On top of each lift column a servo stands over a ball screw, shaft down, and needs a mount that brings the two shafts into line; 200 are needed a year. The mount is held by an upright plate, and the screw's axis lies 44 mm in front of that plate's face; heights count from the screw's shoulder, with a lid 3 mm below it and the servo's face 75 mm above it. The plate has M6 clearance holes at ±32 mm, 9 and 49 mm up, and between them two slots, 6.7 mm across by 6.1 mm high, for 6 mm dowels. The servo has an 80 mm square flange, a 70 mm pilot, 3 mm high, and four M6 clearance holes on a 90 mm circle; the coupling is 40 mm in diameter with clamp screws facing forward, 14 mm to the left of the axis as seen from the front, at 6.5 and 48.5 mm up; the fixture's space begins 92 mm from the plate, and peak torque is 7.1 N m.

The two shafts align only if the servo's seat, its pilot and the face on the plate are true to each other, so all three are cut in one set-up from a block of 6061-T6, 84 x 85 x 77 mm.

The block starts 1 mm above the lid. A 70 mm recess, 4 mm deep, centres the servo, with 6 mm of wall at its thinnest. Below it a 56 mm bore leaves 8 mm around the coupling and walls of at least 13 mm. The front stays 7 mm behind the fixture's space.

The machined rear face fixes the distance of 44 mm. Sideways, the two dowels in the block's rear slide in the plate's slots, so the coupling can centre the mount before its four M6 screws are tightened; the slots keep it level meanwhile.

Two 10 mm holes in the front let a hex key reach the coupling's clamp screws.

CAD program (CadQuery, mm):

```python
"""Motor mount. Z = 0 is its underside, 2 mm below the screw's shoulder; Y = 0 is the plate's face, and Y points forward.

The constants count heights from the lift's foot, which puts the shoulder at 1733.
"""

import math
import cadquery as cq

SIDES = (-1, 1)
PITCH = {3: 0.5, 4: 0.7, 5: 0.8, 6: 1, 8: 1.25, 10: 1.5, 16: 1.5, 20: 1.5}  # from M16: cable entry threads, EN 60423
LEAD_IN = 0.5
DOWEL_FIT = 0.02  # reamed this much under to hold a dowel
PLATE_T = 15
BODY_Z = 35
END_T = 5
BODY_L = 1690
BODY_TOP = BODY_Z + BODY_L
SCREW_Y = 44
SERVO_FLANGE = 8
SERVO_PILOT = 70
SERVO_PCD = 90
SERVO_SHAFT_L = 40
JAW_Z = 1733
JAW_L = 55
HUB_L = 20
HUB_SCREW_X = 14
HUB_SCREW_END = 6.5
SERVO_Z = JAW_Z + JAW_L - HUB_L + SERVO_SHAFT_L
HOUSING_Z, HOUSING_X, HOUSING_Y, HOUSING_BORE, PILOT_DEPTH, KEY_HOLE = BODY_TOP + END_T + 1, 42, 85, 56, 4, 10  # the motor mount
HOUSING_SCREW_X, HOUSING_SCREW_ZS = 32, (1742, 1782)


def tapped(m, length, grip, sink=0):
    """Depth of a blind tapped hole for a screw that clamps a piece of thickness grip."""
    return math.ceil(length - grip + sink + 1.5 * PITCH[m])


def pairs(x, zs):
    return [(side * x, z - HOUSING_Z) for z in zs for side in SIDES]


length = SERVO_Z - HOUSING_Z

top = cq.Workplane("XY", origin=(0, SCREW_Y, length))
back = cq.Workplane("XZ")
front = cq.Workplane("XZ", origin=(0, HOUSING_Y, 0))

piece = (
    cq.Workplane("XY")
    .box(2 * HOUSING_X, HOUSING_Y, length, centered=(True, False, False))
    .edges("|Z")
    .fillet(1)
)

# Servo pilot with its lead-in
piece = (
    piece.copyWorkplane(top)
    .circle(SERVO_PILOT / 2)
    .cutBlind(-PILOT_DEPTH)
    .faces(">Z")
    .edges(cq.selectors.RadiusNthSelector(-1))
    .chamfer(LEAD_IN)
)

# Coupling
piece = piece.copyWorkplane(top).circle(HOUSING_BORE / 2).cutBlind(-length)

# Servo screws
piece = (
    piece.copyWorkplane(top)
    .polarArray(SERVO_PCD / 2, 45, 360, 4)
    .circle(6 / 2)
    .cutBlind(-tapped(6, 20, SERVO_FLANGE))
)

# Motor mount screws
piece = (
    piece.copyWorkplane(back)
    .pushPoints(pairs(HOUSING_SCREW_X, HOUSING_SCREW_ZS))
    .circle(6 / 2)
    .cutBlind(-tapped(6, 20, PLATE_T, 7))
)

# Motor mount dowels
piece = (
    piece.copyWorkplane(back)
    .pushPoints(pairs(HOUSING_SCREW_X, [sum(HOUSING_SCREW_ZS) / 2]))
    .circle((6 - DOWEL_FIT) / 2)
    .cutBlind(-(10 + 0.5))
)

# Hub screw key
piece = (
    piece.copyWorkplane(front)
    .pushPoints([(HUB_SCREW_X, JAW_Z + z - HOUSING_Z) for z in (HUB_SCREW_END, JAW_L - HUB_SCREW_END)])
    .circle(KEY_HOLE / 2)
    .cutBlind((HOUSING_Y - SCREW_Y + KEY_HOLE) / 2)
)

result = piece
```
